Battery, motors and electronics of a pool cleaner share one box, whose cover must stay tight against 0.5 bar of water from outside and seal again after a battery change. The seal lies in a groove in the box's flange: its centre line is a rectangle of 126.2 x 231.2 mm with corners of 11.6 mm radius, its width 4 mm at the mouth and 3.8 mm at the floor, its depth 2.3 mm. A flat plastic cover closes face to face on the flange, with screws at most 53 mm apart. One is needed for each of 30,000 cleaners a year.

The cover is plastic and held only every 53 mm, so the seal must be soft and still follow it where it lifts a little. I choose a round cord of silicone, which also keeps its spring when the box is opened again.

The cord is 3 mm thick. In the 2.3 mm groove it is squeezed by 0.7 mm, or 23%. Its section is 7.1 mm² and the groove's about 9 mm², so it fills some 79% and has room to spread; the flange and cover can close fully.

It is moulded as an endless ring, about 695 mm round, in the shape of the groove. So there is no glued joint to leak, and the corners lie in place without tension. The mould parts at the middle of the cord, which puts the flash at its sides and leaves the upper and lower sealing bands clean.

The part in FreeCAD (millimetres):

```python
"""Box gasket."""

import FreeCAD as App
import Part
from FreeCAD import Vector

BOX_X = (-104, 15)
BOX_Y = 112
GASKET_D = 3
GASKET_OUT = 3.6


def oblong(x0, x1, y0, y1, r, inset=0):
    x0, x1 = x0 + inset, x1 - inset
    y0, y1 = y0 + inset, y1 - inset
    r = r - inset
    up = Vector(0, 0, 1)
    return Part.Wire([
        Part.makeLine(Vector(x0 + r, y0, 0), Vector(x1 - r, y0, 0)),
        Part.makeCircle(r, Vector(x1 - r, y0 + r, 0), up, 270, 360),
        Part.makeLine(Vector(x1, y0 + r, 0), Vector(x1, y1 - r, 0)),
        Part.makeCircle(r, Vector(x1 - r, y1 - r, 0), up, 0, 90),
        Part.makeLine(Vector(x1 - r, y1, 0), Vector(x0 + r, y1, 0)),
        Part.makeCircle(r, Vector(x0 + r, y1 - r, 0), up, 90, 180),
        Part.makeLine(Vector(x0, y1 - r, 0), Vector(x0, y0 + r, 0)),
        Part.makeCircle(r, Vector(x0 + r, y0 + r, 0), up, 180, 270),
    ])


def box_plan(grow):
    return oblong(*BOX_X, -BOX_Y, BOX_Y, 8, -grow)


path = box_plan(GASKET_OUT)
start = path.Edges[0].Vertexes[0].Point
profile = Part.Wire(Part.makeCircle(GASKET_D / 2, start, Vector(1, 0, 0)))
gasket = path.makePipeShell([profile], True, False)

result = gasket
Part.show(result)
```
